Design the pin that joins the end of a motor winding to the driver board above it. Heights are from the top of the nylon post in which the pin stands.

- The post is 2.5 mm across at its foot, and its hole may be 3 mm deep.
- The board lies from 4.5 to 6.1 mm, with a plated 1.0 mm hole.
- The winding's end is 0.5 mm enamelled copper wire. It arrives just above the post and needs a firm hold before it is soldered.
- Current is 5.6 A at peak and 7.6 A at the driver's limit.
- Six go into each motor: 300,000 a year.

Hard copper wire, knurled, cut and pointed, gives this pin with hardly any waste. At 0.8 mm it has 0.50 mm² of section and about 0.35 mΩ over its length, so even 7.6 A makes only 7.6² × 0.00035 = 0.02 W.

The pin is 10.1 mm long: 3 mm in the post, 4.5 mm free, 1.6 mm through the board and 1 mm beyond it for the solder. The free part has room for one and a half turns of the winding's wire, which climb about 1 mm and stay well below the board.

Both ends are pointed over 0.4 mm. One leads the pin into the nylon, the other into the board, where six pins have to find their holes at once.

A plain pin would not hold surely: the post's hole is 0.79 mm, which leaves 0.01 mm of press, and a moulded hole varies by more. So a straight knurl, 0.9 mm across, is rolled over the middle 2 mm of the pin's part in the post. Its crests are 0.11 mm wider than the hole and bite into the nylon; even in a hole 0.05 mm too wide, 0.06 mm of that is left. The knurled end must go into the post.

The part in build123d (millimetres):

```python
"""Terminal pin. Its lower end is at z = 0, 3 mm below the top of the post."""

from build123d import *

PIN_TAIL = 1  # through the board
SHEETS = 56  # each stack is gauged, and a sheet more or less brings it within 0.25 of its length
SHEET_T = 0.5
STACK_L = SHEETS * SHEET_T
STACK_Z = 12
WALL_H = 6.5
PIN_D = 0.8  # terminal pins, the section of 20 AWG
TERMINAL_GRIP = 3
KNURL_D = 0.9  # over the crests, which bite into the nylon
KNURL_L = 2
KNURL_Z = (TERMINAL_GRIP - KNURL_L) / 2  # in the middle of the grip
KNURL_GROOVES = 12
KNURL_FLANK = 0.15  # of a groove; rolling raises the crests out of the grooves
BOARD_T = 1.6
BOARD_Z = 51
STACK_END_Z = STACK_Z + STACK_L
OUTLET_Z = BOARD_Z + BOARD_T
TERMINAL_Z = STACK_END_Z + WALL_H - TERMINAL_GRIP


def outline(corners, plane=Plane.XY):
    """A face through corners (x, y), or (x, y, radius) where they are rounded."""
    with BuildSketch(plane) as sketch:
        Polygon(*[corner[:2] for corner in corners], align=None)
        for corner in corners:
            if len(corner) == 3:
                fillet(sketch.vertices().sort_by_distance(corner[:2])[0], corner[2])
    if sketch.sketch_local.face().normal_at().Z < 0:
        return outline(corners[::-1], plane)
    return sketch.sketch


def pin_profile(diameter, below, above, collar=None):
    """Half section of a pin that is pointed at both ends; a collar stands on z = 0."""
    r, point = diameter / 2, diameter / 4
    middle = [(r, 0), (r + collar[0] / 2, 0), (r + collar[0] / 2, collar[1]), (r, collar[1])] if collar else []
    return [(0, -below), (r - point, -below), (r, 2 * point - below), *middle, (r, above - 2 * point), (r - point, above), (0, above)]


def terminal_profile():
    return pin_profile(PIN_D, 0, OUTLET_Z + PIN_TAIL - TERMINAL_Z)


with BuildPart() as pin:
    revolve(outline(terminal_profile(), Plane.XZ), Axis.Z)
    with BuildSketch(Plane.XY.offset(KNURL_Z)):
        Circle(KNURL_D / 2)
    extrude(amount=KNURL_L)
    with BuildSketch(Plane.XY.offset(KNURL_Z)):
        with PolarLocations(KNURL_D / 2, KNURL_GROOVES):
            Rectangle(KNURL_FLANK, KNURL_FLANK, rotation=45)
    extrude(amount=KNURL_L, mode=Mode.SUBTRACT)

result = pin.part
```
